Two sheet levers of a small laboratory clamp turn on this part, and a spring's coils surround it. Positions are from the clamp's middle plane, the same on both sides.

- Four ears 1.5 mm thick, with 5.1 mm holes. The outer pair's outside faces are at 20.8 mm, the inner pair's at 18.5 mm. All lean 9.5° from square to the axis.
- Loads per side: 58 N down from the outer ear, 45 N up from the inner ear and 13 N up from the coil; at full squeeze 32 N, 10 N and 22 N. The coil may bear as near as 1 mm from the middle.
- The levers must turn freely through 55°. The pin must not work out, but a worn spring should be replaceable with hand tools.
- Total length under 53 mm, the clamp's own width.
- Steam at 134 °C; 2,000 a year.

Bright 5 mm bar in stainless 303 already fits the 5.1 mm holes, so only the ends need turning: a groove and a 0.4 mm chamfer each, by the same program.

Riveted ends would hold but could not be undone. I use bought E-clips, DIN 6799 size 4, in grooves 4 mm in diameter and 0.75 mm wide for the 0.7 mm clip.

The ears' lean sets where the grooves go. A 9 mm clip reaches 4.5 mm from the axis, where the ear has come out by 4.5 × tan 9.5° = 0.75 mm. The grooves start 1.1 mm outside the ear's face, which leaves 0.35 mm and lets the levers turn. With 1.5 mm beyond each groove, the pin is 48.3 mm long.

Bending is slight: at full squeeze 32 × 2.3 + 22 × 17 is about 450 N·mm near the middle, and 450 / 12.3 mm³ gives 37 MPa.

The part in build123d (millimetres):

```python
"""Hinge pin."""

from build123d import *

SHEET = 1.5
UPPER_W, EAR_PLAY = 37, 0.8  # at the pin; the slanted ears use up half the play as they turn
LOWER_W = UPPER_W + 2 * (SHEET + EAR_PLAY)
PIN_D, PIN_END, PIN_CHAMFER = 5, 1.5, 0.4
CLIP_GROOVE_D = 4
CLIP_T = 0.7
CLIP_GROOVE_W = CLIP_T + 0.05
CLIP_Y = LOWER_W / 2 + 1.1  # 0.35 clear of the slanted ear
PIN_L = 2 * (CLIP_Y + CLIP_GROOVE_W + PIN_END)

with BuildPart() as pin:
    Cylinder(PIN_D / 2, PIN_L)
    chamfer(pin.edges().filter_by(GeomType.CIRCLE), PIN_CHAMFER)
    with BuildSketch(Plane.XY.offset(CLIP_Y), Plane.XY.offset(-CLIP_Y - CLIP_GROOVE_W)):
        Circle(PIN_D)
        Circle(CLIP_GROOVE_D / 2, mode=Mode.SUBTRACT)
    extrude(amount=CLIP_GROOVE_W, mode=Mode.SUBTRACT)

result = pin.part
```
